Where three power wires enter a contactor, from above and again from below, something must hold them in line with its terminals, also during a short circuit. That is your part. It stands on the steel mounting plate of a 380 V motor control cabinet. A loose cap, 12 mm deep and with two 4.5 mm holes 66 mm apart, closes over the wires from the front.

From the plate's face, the wires' axes are 70 mm out. They lie 24 mm apart and are 8.7 mm thick. The plate is 2 mm thick and has 4.5 mm holes 33 mm to each side of the middle wire; its back can be reached while it is on the bench, but not once it hangs in the cabinet. The contactor must be exchangeable from the front.

A fault peaks at 17 kA. An outer wire then pushes sideways with up to 430 N.

A wiring duct stands 54 mm to the left of the middle wire. We build 600 cabinets a year, so 1,200 of these.

The contactor's terminals lie far from the plate, so this becomes a tall insulating block: 78 mm wide, 70 mm high and 10 mm thick, routed from GPO-3 laminate. Its front edge has three half-round seats. With the cap they close to 8.6 mm and nip the 8.7 mm wires.

Screws from front to back would need 4.5 mm holes 70 mm deep in an edge only 10 mm thick, where a drill that wanders soon breaks out. I tap M4 into both edges instead, 15 mm deep and 66 mm apart. Screws from behind the plate hold the block. Others from the front hold the cap, so the wires can be freed for a new contactor while the block stays where it is.

In a fault the wires push against each other's supports within the same block, so little of the force reaches its foot. The end outside an outer wire takes the push: 10.7 x 10 mm less the thread is 94 mm², and 430 / 94 = 4.6 MPa in shear.

The part in CadQuery (millimetres):

```python
"""Bypass cleat. Screwed on from behind the plate. Origin: on the middle wire's axis; +y points to the front, and the plate's face is at y = -70."""

import cadquery as cq

CONTACTOR_POLE = 24
CONTACTOR_MOUTH_H = 70
CLEAT_T = 10
CLEAT_BORE = 8.6
CLEAT_SCREW_OUT = 9
CLEAT_END = 15
CLEAT_THREAD_L = 15
POST_THREAD = 4
PITCH = {2.5: 0.45, 3: 0.5, 4: 0.7, 5: 0.8, 6: 1, 8: 1.25}


def grid(x, y, pitch_x, pitch_y, across=2, up=2):
    """The points of a hole pattern about (x, y)."""
    return [(x + (i - (across - 1) / 2) * pitch_x, y + (j - (up - 1) / 2) * pitch_y) for i in range(across) for j in range(up)]


def pair(x, y, pitch):
    return grid(x, y, pitch, 0, up=1)


def tapped(d, depth):
    """A blind tapped hole toward -z: the thread, then three pitches of core hole and the drill's point."""
    core, end = (d - PITCH[d]) / 2, depth + 3 * PITCH[d]
    return (
        cq.Workplane("XZ")
        .polyline([(0, 0), (0, -end - 0.6 * core), (core, -end), (core, -depth), (d / 2, -depth), (d / 2, 0)])
        .close()
        .revolve(360, (0, 0), (0, 1))
    )


def cleat_half(pitch, height):
    """One half of a cleat for three power wires, which run along z; it lies under y = 0."""
    bores = cq.Workplane("XY").rarray(pitch, 1, 3, 1).circle(CLEAT_BORE / 2).extrude(CLEAT_T, both=True)
    return (
        cq.Workplane("XY")
        .box(2 * (pitch + CLEAT_END), height, CLEAT_T)
        .translate((0, -height / 2, 0))
        .cut(bores)
    )


half = cleat_half(CONTACTOR_POLE, CONTACTOR_MOUTH_H)
hole = tapped(POST_THREAD, CLEAT_THREAD_L)
for y, angle in ((0, -90), (-CONTACTOR_MOUTH_H, 90)):
    screw = hole.rotate((0, 0, 0), (1, 0, 0), angle)
    for x, _ in pair(0, 0, 2 * (CONTACTOR_POLE + CLEAT_SCREW_OUT)):
        half = half.cut(screw.translate((x, y, 0)))

result = half
```
